Three tools and a corkscrew turn on one pin near the middle of a pocket knife's back, and I need that pin.

It passes through a stack 12.32 mm thick: six steel liners of 0.61 mm with 2.3 mm holes, and springs and tools between them. The tools have 2.3 mm holes too and must turn freely. The pin must also hold the stack together for good at this point.

Worst load: a 450 N cork pull, square to the pin. The corkscrew's tang is 1.0 mm thick and sits between the first two liners, which are 1.84 mm apart. Its middle is 0.54 mm from the front one.

A cover closes over each end, with a pocket 3.5 mm across and 0.8 mm deep. The pin goes in from the rear, after which only the front is open to tools. Expect damp and a drop of oil. 50,000 a year.

A 2.2 mm shank leaves 0.1 mm in the 2.3 mm holes, enough for the tools to turn.

The tang sits off centre, so the front liner takes 450 × 1.605 / 2.45 = 295 N, measured between the liners' mid-planes. Shear is 295 / 3.8 = 78 MPa. The pin bends as well, so the pull needs a test.

I choose brass, cold headed from wire: it spreads under a peening hammer without cracking and doesn't rust. The head is 3.2 mm across and 0.7 mm high, which fits the cover's pocket with 0.1 mm to spare in depth. At the front the tail is peened to the same 3.2 mm, only 0.4 mm high, straight onto the liner. The head's outer edge is chamfered by 0.2 mm.

CAD program (FreeCAD, mm):

```python
"""Back pin."""

import FreeCAD as App
import Part
from FreeCAD import Vector

liner_t = 0.61
thin_t = 1.21
thin_spring_t, spring_t, thick_spring_t = 1.17, 1.48, 1.84  # ground, since the springs space the liners
layers = [thick_spring_t, thin_spring_t + thin_t, spring_t, spring_t, spring_t]
stack_t = liner_t + sum(t + liner_t for t in layers)
peen_h = 0.4
back_pin_d, back_head_d, back_head_h = 2.2, 3.2, 0.7


def pin_profile(d, head, height, tail):
    return [(0, -height), (head / 2 - 0.2, -height), (head / 2, 0.2 - height), (head / 2, 0), (d / 2, 0), *tail]


def peened(d, grip, across):
    return [(d / 2, grip), (across / 2, grip), (across / 2, grip + peen_h / 2), (d / 2, grip + peen_h), (0, grip + peen_h)]


profile = pin_profile(back_pin_d, back_head_d, back_head_h, peened(back_pin_d, stack_t, back_head_d))

points = [Vector(x, 0, z) for x, z in profile]
face = Part.Face(Part.makePolygon(points + points[:1]))
result = face.revolve(Vector(0, 0, 0), Vector(0, 0, 1), 360)
Part.show(result)
```
